Leads a steering cylinder's force into a carrier's chassis. Two work side by side, 64 mm apart, with the cylinder between them. Datum: the cylinder's anchor pin, at its mid-height; x runs along the cylinder.

- Bulkhead, 4.8 mm sheet: face at x = −25.
- Deck underside: 112 above.
- Cross channel: flat face at x = 298, from 78 above up to the deck; below that it is rounded.
- Two lug plates hold the pin. Their outer faces lie 37 above and below the datum, and they reach x = 24.
- A valve block beside the cylinder begins at x = 42. Its knob reaches 38 above the datum.
- Force along x: 22.6 kN towards the bulkhead, 13.8 kN away from it.
- Outdoors; dipped in molten zinc with the chassis.
- 80 a year.

Pushed by 22.6 kN, the thin bulkhead would bend out of its plane. The gusset carries the force up to the deck and along to the cross channel instead.

It is laser cut from 7.94 mm S355. Beside the lugs it is deep, running 6 mm past them below and in front to leave room for the weld. It stops at x = 30, 12 mm short of the valve block. From there its lower edge rises from 59 to 78 above the datum, over the valve's knob, and meets the channel where its flat begins.

The deck seam is 303 mm long, so each gusset's 11.3 kN makes only 11,300 / (303 × 7.94) = 4.7 MPa of mean shear there. Both upper corners are snipped by 10 mm, which lets the chassis seams pass and the zinc drain.

The model, in build123d:

```python
"""Steering gusset. Under the deck, from the bulkhead to the cross channel, here called the bolster; its upper corners are snipped for the seams and the zinc.

Drawn flat, in the carrier's measures: x from the carrier's middle, y up from the floor, z through the plate. The brief's datum lies at x = 262, y = 491.
"""

import math
from build123d import *

T2 = 1.9
T3 = 3.04
T5 = 4.76
T8 = 7.94
T10 = 9.53
BEND_R = {T2: 2, T3: 4, T5: 8, T10: 22}  # inside radius on the brake
DECK_Z = 606  # top of the deck
AXLE_X = 688
UNDER_DECK = DECK_Z - T3
BOLSTER_W = 256
TABLE_Z1 = 556
BAY_X = 232
CRADLE_Z = 454
STEER_ANCHOR = 262
STEER_LUG_NOSE = 24


def joined(stretches):
    """A face from its corners in turn; each is one point, or the start, middle and end of an arc."""
    edges = []
    for here, following in zip(stretches, stretches[1:] + stretches[:1]):
        if len(here) == 3:
            edges.append(Edge.make_three_point_arc(*here))
        if (following[0] - here[-1]).length > 1e-6:
            edges.append(Edge.make_line(here[-1], following[0]))
    face = Face(Wire(edges))
    return face if face.normal_at().Z > 0 else -face


def outline(*corners):
    """A face through corners (x, y), or (x, y, radius) where they are rounded."""
    points, stretches = [Vector(*c[:2]) for c in corners], []
    for k, (corner, p) in enumerate(zip(corners, points)):
        if len(corner) < 3 or not corner[2]:
            stretches.append([p])
            continue
        a, b = (points[k - 1] - p).normalized(), (points[(k + 1) % len(points)] - p).normalized()
        half, r = math.acos(a.dot(b)) / 2, corner[2]
        stretches.append([p + a * (r / math.tan(half)), p + (a + b).normalized() * (r / math.sin(half) - r), p + b * (r / math.tan(half))])
    return joined(stretches)


root, nose, end, snip = BAY_X + T5, STEER_ANCHOR + STEER_LUG_NOSE + 6, AXLE_X - BOLSTER_W / 2, 10
with BuildPart() as gusset:
    extrude(outline((root, CRADLE_Z - 6), (nose, CRADLE_Z - 6, 5), (nose, TABLE_Z1 - 6, 30), (end, TABLE_Z1 + BEND_R[T5] + T5), (end, UNDER_DECK - snip), (end - snip, UNDER_DECK),
                    (root + snip, UNDER_DECK), (root, UNDER_DECK - snip)), amount=T8)

result = gusset.part
```
